Please design the hollow motor shaft of a robot's wrist joint, 900 a year. It turns at up to 3,030 rpm with 0.42 N m, and a 12.7 mm cable tube runs through it without touching.

Positions are along the axis, from the front bearing's rear face:
- gear's wave generator, bore 16 H7 with a flat 7.64 from the axis: −28 to −18, pressed on from the front;
- front bearing 17 × 26 × 5: −5 to 0;
- magnet ring, bore 26, bonded: 3 to 21;
- rear bearing, the same: 24 to 29;
- brake clutch, pressed together by 85 N, its washers' bores 17.1 with a flat 7.74 from the axis, on a 2 mm spacer: 29 to 34.4;
- circlip for a 17 mm shaft, 1 mm thick, closing the clutch: 34.4 to 35.4;
- encoder ring, bore 16.94, fixed by a set screw: 35.4 to 41.9.

The cable tube settles the bore: 13.5 mm, 0.4 mm clear all round. That leaves thin walls on a fast shaft with pressed seats, so it is 42CrMo4, quenched and tempered, turned in one piece 69.9 mm long. The seats of both bearings and the wave generator are ground.

Diameters rise toward the middle, so everything goes on from its own end. The wave generator's seat is 16.03 mm, a press fit, and ends at a shoulder. The bearing seats are 17.01 mm. The magnets bond to 25.94 mm against a 29 mm collar. Behind the rear bearing the shaft drops to 16.9 mm, so the clutch parts slide on.

A flat 7.6 mm from the axis, at each end, drives the wave generator and the clutch washers and gives the encoder's screw a seat. It leaves only 0.85 mm of wall, but the torque is small: about 1 N/mm² of shear in the full 16 mm section. The circlip's groove is 16.2 mm across and 1.1 mm wide.

The part in CadQuery (millimetres):

```python
"""Small motor shaft, along z with the wave generator's end toward -z. The front bearing's rear face lies at z = -14.5."""

import cadquery as cq


class Small:
    """Wrist module. Origin where barrel and side port meet; output toward -z, port toward +x."""
    gear_face, web_top = -44.5, -14.5  # size 14 hat gear
    spline_length = 8
    cam_press = 0.03  # r6 in 16 H7
    stack, winding, rotor_bore = 14, 4, 26
    journal, bearing_width, inner_ring = 17, 5, 19.9  # 6803
    shaft_bore = 13.5
    shield_top = 16
    spring_fitted = 0.65
    spacer, washer, star_sheet, shim = 2, 0.76, 0.91, (24, 0.3)
    circlip, circlip_groove = 1, 16.2
    board_gap = 12


LEAD = 0.5
BOND = 0.06
BEARING_FIT = 0.01
SHAFT_FLAT = 0.4
SHAFT_GAP = 2
ENCODER_TRACK, ENCODER_HUB = 3, 3.5  # a ring's hub, as long as its wall is thick, stands beside the track that is read
ENCODER_WIDTH = ENCODER_TRACK + ENCODER_HUB

J = Small
J.stack_z = J.web_top + 1 + J.winding
J.rear_bearing = J.stack_z + J.stack + J.winding + 1
J.spacer_z = J.rear_bearing + J.bearing_width
J.star_z = J.spacer_z + J.spacer + J.spring_fitted + J.washer
J.shim_z = J.star_z + J.star_sheet + J.washer
J.circlip_z = J.shim_z + J.shim[1]
J.encoder_z = J.circlip_z + J.circlip
J.groove_z, J.tail = (J.circlip_z - 0.1, J.encoder_z), J.journal - 0.1
J.board_z = J.shield_top + J.board_gap
J.flat_x = (J.journal - 1) / 2 - SHAFT_FLAT
J.cam_z = (J.gear_face + SHAFT_GAP, J.gear_face + J.spline_length + 4)

# The seats of the bearings and of the wave generator are ground
end, seat, shoulder = (J.journal - 1 + J.cam_press) / 2, (J.journal + BEARING_FIT) / 2, J.inner_ring / 2 - 0.2
rotor, collar = (J.rotor_bore - BOND) / 2, J.rotor_bore / 2 + 1.5
z0, z1, tail = J.stack_z - 2, J.stack_z + J.stack + 2, J.encoder_z + ENCODER_WIDTH

profile = [
    (J.shaft_bore / 2, J.cam_z[0]),
    (end - 0.4, J.cam_z[0]), (end, J.cam_z[0] + 0.4),
    (end, J.cam_z[1]),
    (seat - 0.2, J.cam_z[1]), (seat, J.cam_z[1] + 0.2),
    (seat, J.web_top), (shoulder, J.web_top),
    (shoulder, z0 - 1.5), (collar, z0 - 1.5), (collar, z0), (rotor, z0),
    (rotor, z1 - LEAD), (rotor - LEAD, z1),
    (shoulder, z1), (shoulder, J.rear_bearing), (seat, J.rear_bearing),
    (seat, J.spacer_z + 0.5), (J.tail / 2, J.spacer_z + 1),
    (J.tail / 2, tail - 0.4), (J.tail / 2 - 0.4, tail),
    (J.shaft_bore / 2, tail),
]
shaft = cq.Workplane("XZ").polyline(profile).close().revolve(360, (0, 0, 0), (0, 1, 0))

groove = (
    cq.Workplane("XY", origin=(0, 0, J.groove_z[0]))
    .circle((J.journal + 1) / 2)
    .circle(J.circlip_groove / 2)
    .extrude(J.groove_z[1] - J.groove_z[0])
)
shaft = shaft.cut(groove)

for low, high in (J.cam_z, (J.shield_top, J.board_z)):
    flat = (
        cq.Workplane("XY", origin=(J.flat_x, 0, low))
        .box(J.journal - J.flat_x, J.journal, high - low, centered=(False, True, False))
    )
    shaft = shaft.cut(flat)

result = shaft
```
